One wall of a belt axis's head, on the gearbox side. Measured from the middle of its foot, y along and z up, it stands on a flange with M5 screws at y = ±20 and ±60 and carries a top plate at z = 134 with M4 screws at y = ±60. Two 12 mm idler axles end in its inner face at (±50, 89.5), 3 mm deep; they locate the wall and load it with up to 1,020 N each. A gearbox support, 66 mm wide with 8 mm lower corners, hangs from z = 134 down to 68, reaches 4 mm into the wall and mustn't touch it; the 60 mm gearbox on its face passes out through the wall. End covers close both ends at y = ±77, with M4 screws at z = 69 and 125. Inside, stop blocks bring 620 N each, on an M4 screw at (±62, 67) and a 4 mm dowel at (±52, 67). M8 x 1 switches pass through at (±55, 45). Yearly need: 400.

Many neighbours meet this wall on its faces and edges, so it is a plain 10 mm plate of 6061, 154 x 134 mm, milled and anodised. At 400 a year that needs no tooling beyond fixtures.

A window 67 mm wide and 66.5 mm deep, open at the top, clears the gearbox support by 0.5 mm all round. It leaves 10.5 mm of plate beside each axle seat.

The axle seats are 3 mm deep and locate the plate, so its edges have no dowel holes that could fight them. From outside, M5 heads sink 5 mm and clamp on the 2 mm web that remains.

The edge threads are 11 mm deep for the foot, 9 mm at the top and 8.5 mm for the covers. The stop blocks' threads and dowel holes are blind, so the outside stays closed there. The switches screw straight into the plate, whose full thickness is thread.

CAD program (build123d, mm):

```python
"""Drive plate."""

from build123d import *

PITCH = {3: 0.5, 4: 0.7, 5: 0.8, 8: 1, 12: 1.75}  # M8 is the switches' fine thread
CLEARANCE = {3: 3.4, 4: 4.5, 5: 5.5, 8: 9, 12: 13.5}
COUNTERBORE = {3: 6.5, 4: 8, 5: 9.5, 8: 14, 12: 20}
SINK = {3: 3.3, 4: 4.5, 5: 5.5, 8: 8.5, 12: 13}  # depth of the counterbore
MOUTH = 1.2  # a tapped hole is chamfered to this many diameters
RUN_OUT = 2  # pitches of drilled hole under a blind thread
REAM_STOCK, REAM_RUN_OUT = 0.2, 1
EDGE = 0.4  # broken edges
LEAD = 0.5  # lead-in of bores and shafts
TIGHT = 0.02
DOWEL = 4
DOWEL_IN = 6  # so much of a dowel is pressed in
PLATE = 10  # the plate's thickness
FLANGE_T = 12
PAD_H = 3
WALL_L, WALL_H = 154, 134
WALL_TOP = FLANGE_T + WALL_H
WALL_SCREW_Y, WALL_MID_SCREW_Y = 60, 20
FOOT_THREAD, TOP_THREAD, COVER_THREAD = 11, 9, 8.5  # tapped depths
COVER_H, COVER_SCREW_IN = 74, 9
COVER_Z = WALL_TOP - COVER_H
STOP_L = 30
STOP_H = 14
STOP_DOWEL_BACK = 10
STOP_THREAD = 6.5
STOP_Y, STOP_Z = (WALL_L - STOP_L) / 2, COVER_Z + STOP_H / 2
GUIDE_H = 24
GUIDE_SEAT = 1.5
RAIL_Z = FLANGE_T + PAD_H - GUIDE_SEAT + GUIDE_H  # the floor of the rail's seat
BEAM = 42
BEAM_BOTTOM = RAIL_Z - GUIDE_SEAT
BEAM_Z = BEAM_BOTTOM + BEAM / 2
BLOCK_H = 48
BLOCK_TOP = BEAM_BOTTOM + BLOCK_H
IDLER_Y, IDLER_D = 50, 35
IDLER_Z = BLOCK_TOP + IDLER_D / 2
B6001 = (12, 28, 8, 17.1, 0.3)  # bore, outside, width, over the inner ring, corners
AXLE_SEAT = 3
AXLE_SINK = 5
PULLEY_Z = 112
SUPPORT_L = 66
SUPPORT_BELOW = 32
SUPPORT_CORNER = 8
SUPPORT_ABOVE = WALL_TOP - PULLEY_Z
WINDOW_GAP = 0.5  # the drive plate stands clear of the gearbox support
WINDOW_W, WINDOW_DEEP, WINDOW_CORNER = SUPPORT_L + 2 * WINDOW_GAP, SUPPORT_ABOVE + SUPPORT_BELOW + WINDOW_GAP, SUPPORT_CORNER + WINDOW_GAP
SWITCH_Y = 55
X, Y, Z = Vector(1, 0, 0), Vector(0, 1, 0), Vector(0, 0, 1)
BOTH = (-1, 1)
ON_FLOOR = (Align.CENTER, Align.CENTER, Align.MIN)
UNDER_TOP = (Align.CENTER, Align.CENTER, Align.MAX)
FOOT_YS = (-WALL_SCREW_Y, -WALL_MID_SCREW_Y, WALL_MID_SCREW_Y, WALL_SCREW_Y)
DRIVE_TOP_YS = (-WALL_SCREW_Y, WALL_SCREW_Y)
COVER_ZS = (COVER_SCREW_IN, COVER_H - COVER_SCREW_IN)
WALL_FOOT_HOLES = [(0, y, 0) for y in FOOT_YS]
WALL_COVER_HOLES = {s: [(0, s * WALL_L / 2, WALL_H - COVER_H + z) for z in COVER_ZS] for s in BOTH}
WALL_AXLE_SCREWS = [(PLATE / 2, s * IDLER_Y, IDLER_Z - FLANGE_T) for s in BOTH]
WALL_AXLE_SEATS = [(-PLATE / 2, y, z) for _, y, z in WALL_AXLE_SCREWS]
WALL_STOP_SCREWS = [(-PLATE / 2, s * STOP_Y, STOP_Z - FLANGE_T) for s in BOTH]
WALL_STOP_DOWELS = [(-PLATE / 2, s * (STOP_Y - STOP_DOWEL_BACK), STOP_Z - FLANGE_T) for s in BOTH]
DRIVE_SWITCHES = [(PLATE / 2, s * SWITCH_Y, BEAM_Z - FLANGE_T) for s in BOTH]


def on_face(normal, points):
    return Locations(*[Plane(origin=point, z_dir=normal) for point in points])


def tap_drill(d):
    return round(d - PITCH[d], 1)


def tapped_hole(d, depth, blind=True):
    CounterSinkHole(d / 2, MOUTH * d / 2, depth, counter_sink_angle=90)
    if blind:
        Hole(tap_drill(d) / 2, depth + RUN_OUT * PITCH[d])


def reamed_hole(d, depth, blind=True):
    CounterSinkHole(d / 2, d / 2 + EDGE, depth, counter_sink_angle=90)
    if blind:
        Hole((round(d) - REAM_STOCK) / 2, depth + REAM_RUN_OUT)


def screw_seat(d, through, sink=None):
    CounterBoreHole(CLEARANCE[d] / 2, COUNTERBORE[d] / 2, sink or SINK[d], through)


def bored_seat(d, depth):
    Hole(d / 2, depth)
    Cone(d / 2, d / 2 + LEAD, LEAD, align=UNDER_TOP, mode=Mode.SUBTRACT)


def rims(part, axis):
    """The outlines of the two faces that lie furthest apart along the axis."""
    faces = part.faces().filter_by(axis).group_by(axis)
    return [edge for face in (*faces[0], *faces[-1]) for edge in face.outer_wire().edges()]


def hanging(width, height, corner, top):
    """An outline across x that hangs from z = top, its lower corners rounded."""
    with BuildSketch(Plane.YZ) as outline:
        with Locations((0, top)):
            Rectangle(width, height, align=(Align.CENTER, Align.MAX))
        fillet(outline.vertices().group_by(Axis.Y)[0], corner)
    return outline.sketch


def wall(top_ys, window=None):
    """The plate without its switch threads. The outer face looks toward +x."""
    with BuildPart() as plate:
        Box(PLATE, WALL_L, WALL_H, align=ON_FLOOR)
        if window:
            extrude(window, amount=PLATE / 2, both=True, mode=Mode.SUBTRACT)
        chamfer(rims(plate, Axis.X), EDGE)
        with on_face(X, WALL_AXLE_SCREWS):
            screw_seat(5, PLATE, AXLE_SINK)
        with on_face(-X, WALL_AXLE_SEATS):
            bored_seat(B6001[0], AXLE_SEAT)
        with on_face(-X, WALL_STOP_SCREWS):
            tapped_hole(4, STOP_THREAD)
        with on_face(-X, WALL_STOP_DOWELS):
            reamed_hole(DOWEL - TIGHT, DOWEL_IN)
        with on_face(Z, [(0, y, WALL_H) for y in top_ys]):
            tapped_hole(4, TOP_THREAD)
        with on_face(-Z, WALL_FOOT_HOLES):
            tapped_hole(5, FOOT_THREAD)
        for side, holes in WALL_COVER_HOLES.items():
            with on_face(side * Y, holes):
                tapped_hole(4, COVER_THREAD)
    return plate.part


with BuildPart() as plate:
    add(wall(DRIVE_TOP_YS, hanging(WINDOW_W, WINDOW_DEEP, WINDOW_CORNER, WALL_H)))  # the gearbox passes through
    with on_face(X, DRIVE_SWITCHES):
        tapped_hole(8, PLATE, blind=False)

result = plate.part
```
